We need a holder for the shock absorber that ends the steering's return swing on a pallet wrapper. It goes into the corner between a vertical cross wall (8 mm steel) and the deck above it (8 mm steel), both part of a welded chassis.

Datum: the corner line of wall face and deck underside. The absorber's axis runs parallel to that line, 27 mm out from the wall and 65 mm below the deck. Its body is threaded M25 x 1.5 over 110 mm. Hold it somewhere between 30 and 90 mm behind its front end. A lock nut 32 across flats and 8 high goes on behind. Room ends 80 mm out from the wall.

Each blow brings 87 J over 24 mm of stroke, so about 3.6 kN along the axis on average. The absorber is a self-compensating hydraulic one, so reckon with 1.5 times that at the peak, 5.4 kN. The place is dry and indoors. 300 a year.

The blow runs along the absorber's thread, square to any plate that holds it, so the plate bends out of its plane. I use the corner: one flat plate of 12 mm S235, welded along two edges, to the wall and to the deck.

Taking the wall's edge alone, the peak of 5.4 kN x 27 mm = 146 N·m on a section 84 long and 12 thick gives 72 MPa, against a yield of 235. At 6 mm it would be four times that. 12 mm also holds eight turns of the M25 x 1.5 thread, so the absorber screws straight into the plate and the nut only locks it.

The plate is 54 wide, which leaves 14.5 mm of metal round the thread on the wall side, the free side and below. The corner at wall and deck is cut off by 8 mm to clear the weld there, and the free lower corner is rounded to 20. It is laser-cut. The thread is drilled and tapped in a jig, which sets the axis.

CAD program (OpenSCAD, mm):

```openscad
// Damper lug, drawn where it sits in the chassis: x out from the wall, y along the corner line, z up.
//
// The corner line of wall face and deck underside is at x = 338, z = 320. The absorber's front end is at y = 21.5, and its body runs toward +y.

$fn = 96;
eps = 0.01;

WALL_T = 8;
CROSS_X = 330;  // rear face of the cross wall
DECK_Z = 320;
KINGPIN_X = 620;
CROWN_Z = 250;
CROWN_T = 10;
DAMPER = [25, 110, 25];
DAMPER_R = 255;
DAMPER_LUG_Y = 70;
DAMPER_LUG_T = 12;
CORNER_R = 20;
CHAMFER = 8;

DAMPER_X = KINGPIN_X - DAMPER_R;
DAMPER_Z = CROWN_Z + CROWN_T / 2;

x = CROSS_X + WALL_T;
reach = DAMPER_X - CROSS_X - WALL_T;

// Side view of the lug: x across, z up.
module outline() {
    hull() {
        polygon([
            [x, DAMPER_Z - reach],
            [x + 2 * reach, DECK_Z],
            [x + CHAMFER, DECK_Z],
            [x, DECK_Z - CHAMFER]
        ]);
        translate([x + 2 * reach - CORNER_R, DAMPER_Z - reach + CORNER_R])
            circle(r = CORNER_R);
    }
}

module lug() {
    difference() {
        translate([0, DAMPER_LUG_Y + DAMPER_LUG_T, 0])
            rotate([90, 0, 0])
                linear_extrude(height = DAMPER_LUG_T)
                    outline();
        translate([DAMPER_X, DAMPER_LUG_Y + DAMPER_LUG_T + eps, DAMPER_Z])
            rotate([90, 0, 0])
                cylinder(h = DAMPER_LUG_T + 2 * eps, d = DAMPER[0]);
    }
}

lug();
```
